Joins a robot's drive shaft to the two toothed discs that pull its track, and turns on a fixed nose. Datum: inner face of the inner disc, distances outward; angles from x.

- Nose: 25 mm journal ending at 36, with four bearings 25 x 37 x 7 from 8 to 36. Inner rings 28.8 mm across.
- Inner disc, 0 to 10: 33 mm bore, with a 58 mm recess from 8 to 10. Outer disc, 35 to 45: 42 mm bore.
- Both discs: M3 screws at 22.5° and every 90°, 4 mm dowels at 67.5° and 247.5°, on a 50 mm circle.
- Shaft: 12 mm, ends at 57.6, M4 thread in its end for a screw on a 16 x 1.2 washer. Key 4 x 4 x 16 at 90°, centred at 48.3, its top 7.5 from the axis.
- 6.4 N m; 7,600 N radially at 22.5 in a drop.
- Mud, up to 40 °C. 200 a year.

Nearly every surface is concentric, so the hub is turned from 6061-T6, then drilled and keyed.

The outer rings turn under the load and would creep in a loose seat. The bore is therefore 0.028 mm under 37. Warming the hub to 100 °C opens it by about 0.07 mm for assembly. The rings stop on a shoulder at 36. Beyond it a 34 mm relief, 0.8 mm deep, clears the nose and the inner rings. The inner disc's 33 mm bore shuts the row in.

The 58 mm body fills that disc's recess and ends at 35 as a shoulder for the outer disc. A 42 mm boss centres that disc and runs on to 61 to hold the key. The set screw's hole leaves the key about 8.5 mm of straight side to bear on. At 6.4 N m it presses there with 1,070 / (8.5 x 1.5) = 84 MPa, which 6061 stands.

An M6 set screw at 53, clear of the outer disc, bears on the key. A 17 mm counterbore, 3.6 mm deep, sinks the end screw and its washer.

The part in FreeCAD (millimetres):

```python
"""Sprocket hub."""

import math
import FreeCAD as App
import Part
from FreeCAD import Vector

CLEAR = {2.5: 2.9, 3: 3.4, 4: 4.5, 5: 5.5, 6: 6.6, 10: 11}
LEAD_IN = 0.5
SLIP, PRESS = 0.04, 0.028  # a slip fit's clearance, off the shaft; a bearing's interference in aluminium (N7 to P7), which lasts to about 60 C
WIDTH = 470
TRACK_W = 63.5
TRACK_X = (WIDTH - TRACK_W) / 2
DISC_T, DISC_GAP = 10, 25
WINDOWS = 8
SPOKE_ANGLE = 180 / WINDOWS
DISC_SCREWS, DISC_DOWELS = 4, 2  # the dowels are 19 teeth apart, so a disc fits only in phase
DOWEL_D = 4
DISC_RECESS = 2
WHEEL_W = 2 * DISC_T + DISC_GAP
WHEEL_X = TRACK_X - WHEEL_W / 2  # the inner disc's inner face
HULL_W = 327
WALL_X = HULL_W / 2
KEY_W = 4
KEYWAY_R = 7.8
BEARINGS = {"6805": (25, 37, 7, 28.8), "6903": (17, 30, 7, 21.2)}  # bore, outside, width, inner ring
NOSE_BEARING = BEARINGS["6805"]
BEARING_ROW = 4
WHEEL_AT = WHEEL_X - WALL_X
WHEEL_BEARING_AT = WHEEL_AT + DISC_T - DISC_RECESS  # the innermost bearing of each wheel
NOSE_L = WHEEL_BEARING_AT + BEARING_ROW * NOSE_BEARING[2]
SHAFT_D = 12
BOSS_D, BOSS_L, CROSS_AT, CROSS_MOUTH, CROSS_SEAT = 42, 16, 53, 9, 17
END_BORE = 17
END_DEPTH = 3.6
HUB_D = 58
HUB_RELIEF = 34
HUB_GAP = 0.8
HUB_BORE_L = NOSE_L - WHEEL_AT + HUB_GAP
SPROCKET_BOLTS = (50, SPOKE_ANGLE)  # the circle of screws and dowels, and the first screw's angle
HUB_L = WHEEL_W + BOSS_L


def drill(d, depth, at, way):
    """A hole's cylinder, from its mouth along way."""
    return Part.makeCylinder(d / 2, depth, at, way)


def rims(shape, *places):
    """The round edges at these (diameter, z)."""
    rounds = [e for e in shape.Edges if isinstance(e.Curve, Part.Circle)]
    return [e for d, z in places for e in rounds if abs(2 * e.Curve.Radius - d) < 0.01 and (e.Curve.Center - Vector(0, 0, z)).Length < 0.01]


def stepped(start, *steps):
    """A round piece, from z = start through steps of (diameter, end)."""
    pieces = []
    for d, end in steps:
        pieces.append(Part.makeCylinder(d / 2, end - start, Vector(0, 0, start)))
        start = end
    return pieces[0].multiFuse(pieces[1:]).removeSplitter()


def on_circle(pcd, count, first):
    return [(pcd / 2 * math.cos(a), pcd / 2 * math.sin(a)) for a in (math.radians(first + 360 * k / count) for k in range(count))]


def disc_screws(bolts):
    return on_circle(bolts[0], DISC_SCREWS, bolts[1])


def disc_dowels(bolts):
    return on_circle(bolts[0], DISC_DOWELS, bolts[1] + 180 / DISC_SCREWS)


start, seat = DISC_T - DISC_RECESS, NOSE_BEARING[1] - PRESS
hub = stepped(start, (HUB_D - SLIP, DISC_T + DISC_GAP), (BOSS_D - SLIP, HUB_L))
hub = hub.cut(stepped(start, (seat, NOSE_L - WHEEL_AT), (HUB_RELIEF, HUB_BORE_L), (SHAFT_D, HUB_L - END_DEPTH), (END_BORE, HUB_L)))
hub = hub.makeChamfer(LEAD_IN, rims(hub, (HUB_D - SLIP, start), (HUB_D - SLIP, DISC_T + DISC_GAP), (BOSS_D - SLIP, HUB_L), (SHAFT_D, HUB_BORE_L)))
hub = hub.makeChamfer(0.4, rims(hub, (seat, start)))
hub = hub.cut(Part.makeBox(KEY_W, KEYWAY_R, HUB_L, Vector(-KEY_W / 2, 0, HUB_BORE_L)))
for x, y in disc_screws(SPROCKET_BOLTS):
    hub = hub.cut(drill(CLEAR[3], HUB_L, Vector(x, y, 0), Vector(0, 0, 1)))
for x, y in disc_dowels(SPROCKET_BOLTS):
    hub = hub.cut(drill(DOWEL_D, HUB_L, Vector(x, y, 0), Vector(0, 0, 1)))
cross = Vector(0, BOSS_D / 2, CROSS_AT)
hub = hub.cut(drill(CROSS_MOUTH, BOSS_D / 2 - CROSS_SEAT, cross, Vector(0, -1, 0)))
hub = hub.cut(drill(6, BOSS_D / 2, cross, Vector(0, -1, 0)))

result = hub
Part.show(result)
```
